Inside a robot's body, a standard servo's flange lies against the inner face of a wall. Its four screws are driven from outside, and something behind the flange has to take their threads. Design that piece; we use 100 a year.

Put the origin in the middle of the flange's rear face, with y up and z away from the wall. The flange is 54 x 18.5 mm, with holes on 48 x 10. The servo's case, 40 x 20, passes through its middle and runs back 27 mm. The screws are 2.2 mm tapping screws and reach z 5.5.

The servo is already in place when this piece goes in, and only the way from above is open. The body's tier ends 15 mm above and below the middle.

The servo can stall at 0.54 N m about its shaft, which is 10 mm along the case from the middle.

With the servo already in place, a closed ring can't pass its case, and four loose nuts would be awkward to hold. A U that drops over the case from above solves both: one piece stays put while all four screws go in.

Its legs are 7.7 mm wide and lie behind the flange's ends. A 3 mm bar above the case joins them and keeps the holes in pitch. The gap is 40.6 mm, so it slides down with 0.3 mm a side. The top comes to 13.3 mm above the middle, inside the tier.

The screws reach 5.5 mm, and a thickness of 6.4 covers that whole length. Shared by four screws about 24.5 mm from the middle, the stall torque is 0.54 / (4 x 0.0245) = 5.5 N at each, which the clamped flange passes on by friction. The 1.8 mm pilots are countersunk to lead the screws in.

PLA, printed flat, is enough: the holes stand upright and need no support.

CAD program (OpenSCAD, mm):

```openscad
// Servo yoke. It straddles a shoulder servo behind its flange, which lies on z = 0, and takes the four screws.

$fn = 96;

LEAD_IN = 0.4;
SMALL_PILOT_D = 1.8;
SERVO_L = 40;
SERVO_W = 20;
FLANGE_W = 18.5;
FLANGE_PITCH = [48, 10];
WINDOW_L = SERVO_L + 0.6;
WINDOW_W = SERVO_W + 0.6;
MOUNT_L = 56;
YOKE_T = 6.4;  // behind a shoulder servo's flange
YOKE_BAR = 3;
eps = 0.01;

// The four corners of a hole pattern.
function grid(pitch, middle = [0, 0]) =
    [for (i = [-1, 1], j = [-1, 1]) middle + [i * pitch[0] / 2, j * pitch[1] / 2]];

module outline() {
    c = 2 * LEAD_IN;
    top = WINDOW_W / 2 + YOKE_BAR;
    bottom = -FLANGE_W / 2;
    half = [
        [MOUNT_L / 2 - c, top],
        [MOUNT_L / 2, top - c],
        [MOUNT_L / 2, bottom + c],
        [MOUNT_L / 2 - c, bottom],
        [WINDOW_L / 2 + c, bottom],
        [WINDOW_L / 2, bottom + c],
        [WINDOW_L / 2, WINDOW_W / 2],
    ];
    polygon(concat(half, [for (i = [len(half) - 1 : -1 : 0]) [-half[i][0], half[i][1]]]));
}

// A through hole, countersunk at z = 0.
module screw_hole() {
    translate([0, 0, -eps])
        cylinder(d = SMALL_PILOT_D, h = YOKE_T + 2 * eps);
    translate([0, 0, -eps])
        cylinder(r1 = SMALL_PILOT_D / 2 + LEAD_IN + eps, r2 = SMALL_PILOT_D / 2, h = LEAD_IN + eps);
}

module yoke() {
    difference() {
        linear_extrude(YOKE_T) outline();
        for (p = grid(FLANGE_PITCH))
            translate(p) screw_hole();
    }
}

yoke();
```
